- The part holds a rover's battery down in its tray, also when the rover tips over.
- Datum: the middle of the battery's underside.
- Battery: 98 mm long, 151 mm wide, 95 mm high, 1.25 kg. Its two terminals stand on top near one side, with 56 mm free between them, centred lengthwise.
- Soft pads, 3 mm thick, go between battery and part on top and at both sides. They work best squeezed to 2 mm.
- Four M3 studs rise 8 mm above the datum's level, at ±12 mm lengthwise and ±92.5 mm across. The surface round them is flat and level with the battery's underside.
- Load: a jolt of five times the battery's weight, 61 N, upward or across. Lengthwise the tray holds it.
- The technician removes it with a spanner to change the battery.
- Three a year.

With three a year and four studs already in place, a bridge of bent sheet does the job in one piece. It is 2 mm 5052-H32, which bends without cracking at an inside radius of 2 mm.

The inside measures 155 x 97 mm: the battery plus 2 mm at each side and on top, so the pads are squeezed as soon as the feet are tight. A width of 40 mm leaves 8 mm to each terminal. Even if the whole 61 N pressed on the middle of a freely supported span, the stress would be 61 x 155 / 4 / 26.7 = 89 MPa, about half of what the sheet bears. A jolt across, taken at mid-height by one leg alone, would make 61 x 47.5 / 26.7 = 109 MPa, which it also bears.

The feet are 20 mm long. Their 3.4 mm holes lie 13 mm outside the legs, so a nut sits on flat metal clear of the bend. The feet are bent first, then the legs.

The part in build123d (millimetres):

```python
"""Battery strap."""

from build123d import *

UP = (0, 0, 1)
FRONT = (1, 0, 0)
LEFT = (0, 1, 0)
BOTH = (-1, 1)
M3 = 3
CLEAR = {2: 2.4, 3: 3.4, 4: 4.5, 6: 6.6}
THIN = 2
BATTERY = (98, 151, 95)
STRAP_W = 40
STRAP_FOOT = 20
FOAM_SQUEEZED = 2
STRAP_Y = BATTERY[1] / 2 + FOAM_SQUEEZED
STRAP_SCREWS = [(s * 12, t * (STRAP_Y + 15)) for s in BOTH for t in BOTH]


def facing(point, normal=UP, along=None):
    """A place at the point whose z is the normal."""
    return Location(Plane(tuple(point), x_dir=along or (LEFT if abs(tuple(normal)[0]) > 0.99 else None if abs(tuple(normal)[0]) > 0.01 else FRONT), z_dir=normal))


def at_height(points, z):
    return [(x, y, z) for x, y in points]


def through(d, points, normal=UP):
    with Locations(*[facing(p, normal) for p in points]):
        Hole(d / 2)


def bent_section(points, thickness, radius):
    """A strip of one thickness along the middle line through the points, its bends of that inside radius."""
    with BuildSketch() as strip:
        with BuildLine() as middle:
            FilletPolyline(*points, radius=radius + thickness / 2)
        trace(line_width=thickness)
    return strip.sketch


leg, toe, top = STRAP_Y + THIN / 2, STRAP_Y + THIN + STRAP_FOOT, BATTERY[2] + FOAM_SQUEEZED + THIN / 2
with BuildPart() as strap:
    extrude(Plane.YZ * bent_section([(-toe, THIN / 2), (-leg, THIN / 2), (-leg, top), (leg, top), (leg, THIN / 2), (toe, THIN / 2)], THIN, THIN), STRAP_W / 2, both=True)
    through(CLEAR[M3], at_height(STRAP_SCREWS, THIN))

result = strap.part
```
